The service deck behind a travelling machine column lies on two joists, 24 a year, and carries a control cabinet, a hydraulic unit and the people who look after them. From a joist's front end, two beams 100 mm wide support it at 50 and 340 mm, and the deck plate, 120 mm above those beams, runs back to 2,050 mm; one of the two joists has no other support. On that one the hydraulic unit puts about 2 kN behind the beams, at 530 mm, the deck plate and the joist's own weight 1.2 kN at 1,220 mm, the cabinet about 1 kN at 1,480 mm, a guard panel 1.3 kN at 1,650 mm, and a stair with people on it about 2.5 kN at 2,400 mm, as it hangs out behind the free end (all estimates).

Only 390 mm of the joist is held and 1,660 mm hangs free, so it is sized as a cantilever. At the rear beam's back face the load bends it with 2.5 x 2.01 + 1.3 x 1.26 + 1 x 1.09 + 1.2 x 0.83 + 2 x 0.14 = 9.0 kN m.

Hollow section 60 x 120 x 8 mm stands upright, with its 120 mm filling the height between beams and deck. Its section modulus is about 66 cm3, so the stress is 137 N/mm2. With a 4 mm wall it would be 225 N/mm2, which S355 would still bear, but the deck would sag 1.6 times as much under each step beside the cabinet.

Both joists are sawn to 2,050 mm, the deck's full depth, so the stair can hang on their ends. They are alike, although only one of them lacks further support. They have no holes: beams, deck and stair are welded on, and everything is painted together.

The part in CadQuery (millimetres):

```python
"""Service joist."""

import cadquery as cq

PLATFORM_Y = (1750, 3560)
SERVICE_X = -1700
SERVICE_DECK = ((SERVICE_X, -260), (PLATFORM_Y[0], 3800))
SERVICE_JOIST = (60, 120, 8)


def box_tube(width, height, wall, length):
    """Rectangular hollow section along z, from z = 0."""
    outside = cq.Workplane("XY").rect(width, height).extrude(length).edges("|Z").fillet(2 * wall)
    inside = (
        cq.Workplane("XY")
        .rect(width - 2 * wall, height - 2 * wall)
        .extrude(length)
        .edges("|Z")
        .fillet(wall)
    )
    return outside.cut(inside)


section = SERVICE_JOIST
length = SERVICE_DECK[1][1] - SERVICE_DECK[1][0]

result = box_tube(*section, length)
```
